This is the end member of a piano bench's seat frame. A level adjusting rod passes through it, and the lift's steel plate is screwed to its inner face. Heights are from its lower edge, widths from its middle.

- Rod: 12 mm, axis 13 mm up. The glued frame is lowered over it from above. Afterwards an M12 nut, 18 mm across flats, is run up by socket within the rail's thickness, and a 24 mm knob neck enters.
- Plate: 3 mm, with 4.2 x 25 mm screws at ±30 (19 up) and ±118 (26 up). Each may pull 600 N.
- Rivet heads, 12 mm across, stand up to 2.4 mm out behind the plate, 12 mm up. One stays at +102; one slides from -102 to -49.
- Cushion: underside 42 mm up, edge 14 mm outward past the inner face.
- It joins two long rails, 28 x 50 mm in section, at the corners; their inner faces are 284 mm apart.
- Satin black; 40,000 a year.

Because the frame comes down over the rod, the opening has to be a notch from below and not a hole. It is 26 mm wide and 26 mm high, which leaves 4 mm beside the nut's flats for the socket and 1 mm round the knob's neck. Above it, 24 mm of wood remains at the rim and 16 mm under the rebate.

The rivet heads need room behind the plate. Two recesses, 3.5 mm deep and 19.5 mm high, are routed from the lower edge, one of them long enough for the sliding head. The plate then lies flat on the wood around them.

The screws reach 22 mm into beech, so the pilot holes are 23 mm deep. They differ by only 7 mm in height, so the steel hardly hinders the rail when it shrinks across its grain.

The section matches the long rails: 28 x 50 mm with an 8 mm rebate, a 13 mm rim and a 10 mm outer round. It is 340 mm long, mitred, with two dowel holes at each end. Sawn, routed, drilled and lacquered.

CAD program (CadQuery, mm):

```python
"""Short rail."""

from math import asin, cos, degrees, radians, sqrt
import cadquery as cq

DEPTH = 340
RAIL_T, RAIL_H, RAIL_ROUND = 28, 50, 10
RIM, REBATE_H = 13, 8  # depth of the cushion's rebate
LEG_H = 403
EASE = 1.5
PAD_T = 2
BUFFER_T = 2
DOWEL_D, DOWEL_L, DOWEL_INSET, DOWEL_ZS = 8, 30, 9, (11, 31)  # two in each mitre
BASE_Z = PAD_T + LEG_H
RAIL_Z = BASE_Z + BUFFER_T
SCREW_Z = RAIL_Z + 13
NOTCH = 26
PLAY = 0.1
HEAD_D = 12
UPPER_Z = RAIL_Z + 20
PILOT_D = 3
DEEP_PILOT = 23
UPPER_SCREWS = [(x, side * y) for side in (1, -1) for x, y in ((-1, 30), (6, 118))]
STROKE = 90
ARM_L = 212
ARM_RISE = 59
ARM_TOP = RAIL_Z + 12
ARM_ANGLE = degrees(asin(ARM_RISE / ARM_L))
ARM_Y = ARM_L / 2 * cos(radians(ARM_ANGLE))
SLOT_IN, SLOT_OUT = ARM_Y - sqrt(ARM_L**2 - (ARM_RISE + STROKE) ** 2) - PLAY / 2, -ARM_Y - 1  # ends of the slot in the steel plate, along which one rivet slides
SHORT_RAIL_PILOTS = [(y, UPPER_Z - RAIL_Z + x) for x, y in UPPER_SCREWS]
RECESS_W, RECESS_DEPTH, RECESSES = 18, 3.5, [(SLOT_OUT - 4, SLOT_IN + 4), (ARM_Y - 4, ARM_Y + 4)]  # for the rivet heads behind the plates
RAIL_RECESS_H = ARM_TOP - RAIL_Z + HEAD_D / 2 + 1.5


def recesses(y, height):
    shape = cq.Workplane("XY")
    for start, end in RECESSES:
        slot = (
            cq.Workplane("XY")
            .center((start + end) / 2, y)
            .slot2D(end - start + RECESS_W, RECESS_W)
            .extrude(height)
        )
        shape = shape.add(slot)
    return shape.combine()


def dowel_seats(length, side):
    """Places on a rail's mitre, with z pointing out of it."""
    mitre = cq.Plane(
        origin=(side * (length / 2 - RAIL_T + DOWEL_INSET), -DOWEL_INSET, 0),
        xDir=(0, 0, 1),
        normal=(side, 1, 0),
    )
    return cq.Workplane(mitre).pushPoints([(z, 0) for z in DOWEL_ZS])


def rail(length, pilots, depth):
    """Along x, with its inner face on y = 0; mitred at both ends."""
    bar = (
        cq.Workplane("XY")
        .box(length, RAIL_T, RAIL_H, centered=(True, False, False))
        .translate((0, -RAIL_T, 0))
        .edges("|X and >Z and <Y")
        .fillet(RAIL_ROUND)
        .edges("|X and <Z")
        .fillet(EASE)
    )
    rebate = (
        cq.Workplane("XY")
        .box(length + 2, RAIL_T - RIM + 1, REBATE_H + 1, centered=(True, False, False))
        .translate((0, RIM - RAIL_T, RAIL_H - REBATE_H))
    )
    bar = bar.cut(rebate)
    for side in (1, -1):
        waste = (
            cq.Workplane("XY", origin=(0, 0, -1))
            .polyline([
                (side * (length / 2 + 1), -RAIL_T - 1),
                (side * (length / 2 + 1), 1),
                (side * (length / 2 - RAIL_T - 1), 1),
            ])
            .close()
            .extrude(RAIL_H + 2)
        )
        dowels = dowel_seats(length, side).circle(DOWEL_D / 2).extrude(-(DOWEL_L / 2 + 1))
        bar = bar.cut(waste).cut(dowels)
    return bar.cut(cq.Workplane("XZ").pushPoints(pilots).circle(PILOT_D / 2).extrude(depth))


notch = cq.Workplane("XY").box(
    NOTCH, 2 * RAIL_T + 2, SCREW_Z - RAIL_Z + NOTCH / 2, centered=(True, True, False)
)

result = (
    rail(DEPTH, SHORT_RAIL_PILOTS, DEEP_PILOT)
    .cut(notch)
    .cut(recesses(RECESS_W / 2 - RECESS_DEPTH, RAIL_RECESS_H))
)
```
